We need the lower plain bearing for a servo's output gear. It is fixed on a glass-filled nylon spigot, 4.56 mm in diameter and 2.4 mm high, that rises from a flat shoulder. Measure heights from that shoulder.

The gear is hardened steel with a 6.0 mm bore that comes down over the spigot. The bore is flared at its mouth, is cylindrical from 0.7 upward, and has its roof at 2.65. The gear swings ±90° at up to 428°/s, greased. At stall it pushes sideways with 228 N for a few seconds. A push on the horn drives its roof downward, and that thrust must not land on the nylon. Play here shows up as lost motion at the horn. 50,000 a year.

Nylon under a hardened steel bore would wear and creep, so the running surface is brass C360, turned from bar. Outside, inside and thrust face are cut in one holding, which keeps them true to each other.

The outside is 5.97 mm. That leaves 0.03 mm of play in the gear: room for grease, and little lost motion. The 4.5 mm bore is a 0.06 mm press on the spigot, and the nylon gives way to it.

At 2.5 mm long, the ring stands 0.1 mm above the spigot, so thrust lands on brass. The gear's roof keeps 0.15 mm of end play. A 0.2 mm chamfer at the top helps the gear on. Between that and the bore's flare, 1.6 mm of length carries the load: 228 / (5.97 × 1.6) = 24 MPa, acceptable for short stalls at this speed.

CAD program (OpenSCAD, mm):

```openscad
// Journal ring. The plain bearing in the output gear's underside.

$fn = 96;

SMALL_LEAD_IN = 0.2;
RING_D = 5.97;
RING_BORE_D = 4.5;
RING_LENGTH = 2.5;
eps = 0.01;

difference() {
    union() {
        cylinder(d = RING_D, h = RING_LENGTH - SMALL_LEAD_IN);
        translate([0, 0, RING_LENGTH - SMALL_LEAD_IN])
            cylinder(r1 = RING_D / 2, r2 = RING_D / 2 - SMALL_LEAD_IN, h = SMALL_LEAD_IN);
    }
    translate([0, 0, -eps])
        cylinder(d = RING_BORE_D, h = RING_LENGTH + 2 * eps);
}
```
